On the roof of a patrol robot's upper housing, a fan draws cooling air that rain must not follow. A cover has to shelter it, let the air in and look tidy; 100 a year.

From the axis of the 70 mm square mast, the flat roof reaches 145 mm to each side, 88 ahead and 230 behind. Four posts with M6 threads end 40 mm above it, 100 to each side, 25 ahead and 175 behind. The air inlet is a neck of 64 mm bore, 130 behind the mast, under a cap 92 mm in diameter and 33 high. For service the cover slides up the mast, which it must not scratch, and a rubber lip laid on top of it seals the gap round the mast. It stands in sun and rain all year.

The cover is a shallow tray turned upside down, and 100 a year suit one vacuum-forming tool and 3 mm ABS. All four sides slope and the edges are rounded with 9 mm, so the sheet draws evenly and leaves the tool. Bare ABS turns brittle in the sun, so the cover is painted white.

It rests on the posts, with its underside 40 mm above the roof and 7 above the inlet's cap. Its rim measures 286 × 305 mm and ends 4 mm above the roof. That slot, about 1,170 mm long, gives 4,700 mm² for air, more than the neck's 3,200.

The mast's opening is 80 mm square, 5 mm clear all round, so the cover slides without touching; the rubber lip closes the rest. Four 6.6 mm holes take the screws.

CAD program (FreeCAD, mm):

```python
"""Lid, the cover over the air inlet. The front is -y, the mast's axis stands at y = 105, and z counts from the ground, with the roof at 697."""

import math
import FreeCAD as App
import Part
from FreeCAD import Vector

CLEAR = {3: 3.4, 4: 4.5, 5: 5.5, 6: 6.6, 8: 9, 10: 11}
WALL = 3
PILLARS = [(x, y) for x in (-100, 100) for y in (80, 280)]
LID_POST_H = 40
HOUSE_TOP = 697
LID_Z, LID_TOP = HOUSE_TOP + 4, HOUSE_TOP + LID_POST_H + WALL
LID_FOOT, LID_HEAD, HOUSE_R = (143, 25, 330), (132, 55, 308), 9
MAST = 70
MAST_R = 5
MAST_Y = 105
MAST_ROOM = 5


def prism(points, direction):
    return Part.Face(Part.makePolygon(points + points[:1])).extrude(direction)


def faceted(levels, radius, wall=0):
    """A body with flat sides and round edges through levels of (z, half width, front, rear), run out below the first."""
    (z0, *a), (z1, *b) = levels
    low, high = z0 - 2 * radius, z1 - radius

    def inset(z):
        """Half width, front and rear at z, with each side moved in by the radius."""
        sides = []
        for u, v, inward in zip(a, b, (-1, 1, -1)):
            slope = (v - u) / (z1 - z0)
            sides.append(u + slope * (z - z0) + inward * radius * math.hypot(1, slope))
        return sides

    x0, front0, rear0 = inset(low)
    x1, front1, rear1 = inset(high)
    side = prism(
        [Vector(-600, y, z) for y, z in ((front0, low), (rear0, low), (rear1, high), (front1, high))],
        Vector(1200, 0, 0),
    )
    face = prism(
        [Vector(x, -600, z) for x, z in ((-x0, low), (x0, low), (x1, high), (-x1, high))],
        Vector(0, 1200, 0),
    )
    core = side.common(face).Solids[0]
    # the arc joins round the edges and the corners
    return Part.makeSolid(core.makeOffsetShape(radius - wall, 1e-4, join=0))


LID_LEVELS = [(LID_Z, *LID_FOOT), (LID_TOP, *LID_HEAD)]


def mast_opening(height):
    size = MAST + 2 * MAST_ROOM
    box = Part.makeBox(size, size, height, Vector(-size / 2, MAST_Y - size / 2, 0))
    upright = [e for e in box.Edges if e.BoundBox.ZLength > height / 2]
    return box.makeFillet(MAST_R + 2, upright)


lid = faceted(LID_LEVELS, HOUSE_R).cut(faceted(LID_LEVELS, HOUSE_R, WALL))
lid = lid.cut(Part.makeBox(600, 600, 100, Vector(-300, -100, LID_Z - 100)))
lid = lid.cut(mast_opening(LID_TOP + 1))
for x, y in PILLARS:
    lid = lid.cut(Part.makeCylinder(CLEAR[6] / 2, 2 * WALL + 1, Vector(x, y, LID_TOP - 2 * WALL)))

result = lid
Part.show(result)
```
